- Closes the moving end of a balance spring and joins it to a rod end on a robot's elbow.
- Datum: the spring's end face.
- Spring: close-wound 8 mm wire, 52 mm outside, 36 mm inside, with plain cut ends and no hooks.
- Rod end: M12 male, entering 16 mm, locked by a nut against the plug.
- Inside the spring, a 16 mm guide tube is fixed to the plug on its axis.
- A rubber bellows, 52 mm inside, is held on the plug by an 8 mm wide hose clip.
- Pull: 0.2 to 1.9 kN, several times a minute for years.
- Two per robot, 300 a year.

With no hooks to pull on, the plug has to grip the coils themselves. I cut a round thread of 8 mm pitch on a 40 mm body, so the close-wound wire screws into it. The thread bites 2 mm deep into a 36 mm bore. Its 32 mm hold four coils, which share the 1.9 kN, and there is no bent hook to crack.

Between thread and flange a groove 12 wide and 30 in diameter gives so coarse a thread room to run out. Even there about 590 mm² is left round the M12 hole, or 3 MPa.

The flange is 52 across, like the spring, so the bellows' cuff slides over both. Its 10 mm width takes the 8 mm clip. The M12 thread is 20 deep and blind, for 16 of stud. Everything lies on one axis, so it is turned from S355 bar, which also welds well to the guide tube.

CAD program (CadQuery, mm):

```python
"""Head plug. z = 0 is the flange's outer face, where the rod end enters; the spring's end face lies at z = 10, and +z runs into the spring."""

import cadquery as cq

PITCH = {4: 0.7, 5: 0.8, 6: 1, 8: 1.25, 10: 1.5, 12: 1.75, 16: 2}
ROD_END_D = 12
SPRING_D = 52
PLUG_FLANGE = 10
PLUG_L = 54
PLUG_THREAD = 40
PLUG_RELIEF = (30, 12)
LEAD = 1


def tap(body, face, d, depth):
    """A blind thread, its tap drill two pitches deeper."""
    return (
        body.faces(face).workplane(origin=(0, 0, 0)).hole(d, depth)
        .faces(face).workplane(origin=(0, 0, 0)).hole(round(d - PITCH[d], 1), depth + 2 * PITCH[d])
    )


def spring_plug():
    """Screws into the spring's end coils: its thread has the wire's pitch."""
    relief_d, relief_w = PLUG_RELIEF
    plug = (
        cq.Workplane("XY")
        .circle(SPRING_D / 2).extrude(PLUG_FLANGE)
        .faces("<Z or >Z").edges().chamfer(LEAD)
        .faces(">Z").workplane(origin=(0, 0, 0))
        .circle(relief_d / 2).extrude(relief_w)
        .faces(">Z").workplane(origin=(0, 0, 0))
        .circle(PLUG_THREAD / 2).extrude(PLUG_L - PLUG_FLANGE - relief_w)
        .faces(">Z").edges().chamfer(LEAD)
    )
    return tap(plug, "<Z", ROD_END_D, 20)


result = spring_plug()
```
